Four wheels a cart, 100 carts a year: 400 of these join a bought wheel to a bought gearmotor's shaft.

Datum: the plane where the wheel's disc bears, on the axis; outboard is positive.
- Shaft: 22 mm, ending at +6, with an M10 thread in its end. A sleeve of 32 mm outside diameter ends at -42 and takes the clamping force.
- Key: 6 mm wide, 32 mm long with round ends, starting 3 mm from the sleeve and standing 2.5 mm proud.
- The M10 bolt has a washer 28 mm across and 4 mm thick.
- Wheel disc: 5 mm thick, 50 mm centre hole, four 9 mm holes on a 71.4 mm circle. Nuts on the disc leave a clear circle of 104 mm.
- Torque to 90 N·m, with 880 N of wheel load at rest.
- Mud and spray. The wheel comes off with hand tools.

Torque passes through the key, so I check that first. 90 N·m at 11 mm radius is 8.2 kN; on 26 x 2.5 mm of straight key flank it is 126 MPa. C45 steel bears that, and zinc plating keeps the mud from rusting it.

The part is turned from bar. A 40 mm barrel runs back to the sleeve and leaves 6.2 mm of steel over the keyway, which is broached right through. The flange is 90 mm across, inside the clear circle, and 10 mm thick, so its four M8 threads have a full 10 mm.

A 49.9 mm pilot centres the wheel and stands 11 mm out, 6 mm past the disc. Its recess takes the washer. The washer's seat lies at +7, 1 mm beyond the shaft's end, so the bolt clamps the hub and not the shaft. A 3 mm fillet joins barrel and flange.

The part in FreeCAD (millimetres):

```python
"""Hub."""

import math
import FreeCAD as App
import Part
from FreeCAD import Vector

WHEEL_BOLTS, WHEEL_BOLT_PCD, WHEEL_BOLT_ANGLE, PILOT_D = 4, 71.4, 45, 50  # 4 on 2 13/16 in
HUB_FLANGE_D, HUB_FLANGE_T, HUB_BARREL_D, HUB_BACK = 90, 10, 40, 42
HUB_PILOT_D, HUB_NOSE, HUB_RECESS_D, HUB_SEAT, HUB_CHAMFER, HUB_FILLET = PILOT_D - 0.1, 11, 36, 7, 1, 3
SHAFT_D = 22
KEY_W = 6
KEY_T2 = 2.8


def disc(d, z0, z1):
    """A cylinder about z."""
    return Part.makeCylinder(d / 2, z1 - z0, Vector(0, 0, z0))


def block(x, y, z):
    """A box over three spans."""
    return Part.makeBox(x[1] - x[0], y[1] - y[0], z[1] - z[0], Vector(x[0], y[0], z[0]))


def span(half):
    return -half, half


def make_hub():
    """Origin: the face that carries the rim; z points outward."""
    c, bore, barrel, flange, pilot, recess = HUB_CHAMFER, SHAFT_D / 2, HUB_BARREL_D / 2, HUB_FLANGE_D / 2, HUB_PILOT_D / 2, HUB_RECESS_D / 2
    r = HUB_FILLET
    points = [Vector(x, 0, z) for x, z in (
        (barrel + r, -HUB_FLANGE_T),
        (flange - c, -HUB_FLANGE_T), (flange, -HUB_FLANGE_T + c),
        (flange, -c), (flange - c, 0),
        (pilot, 0),
        (pilot, HUB_NOSE - c), (pilot - c, HUB_NOSE),
        (recess + c, HUB_NOSE), (recess, HUB_NOSE - c),
        (recess, HUB_SEAT), (bore, HUB_SEAT),
        (bore, -HUB_BACK + c), (bore + c, -HUB_BACK),
        (barrel - c, -HUB_BACK), (barrel, -HUB_BACK + c),
        (barrel, -HUB_FLANGE_T - r),
    )]
    k = r * (1 - math.sqrt(0.5))
    fillet = Part.Arc(points[-1], Vector(barrel + k, 0, -HUB_FLANGE_T - k), points[0]).toShape()
    profile = Part.Face(Part.Wire(Part.makePolygon(points).Edges + [fillet]))
    hub = profile.revolve(Vector(0, 0, 0), Vector(0, 0, 1), 360)

    for i in range(WHEEL_BOLTS):
        a = math.radians(WHEEL_BOLT_ANGLE + i * 360 / WHEEL_BOLTS)
        position = Vector(math.cos(a), math.sin(a), 0) * (WHEEL_BOLT_PCD / 2)
        hub = hub.cut(disc(8, -HUB_FLANGE_T, 0).translated(position))  # M8
    return hub.cut(block((0, bore + KEY_T2), span(KEY_W / 2), (-HUB_BACK, HUB_SEAT)))


result = make_hub()
Part.show(result)
```
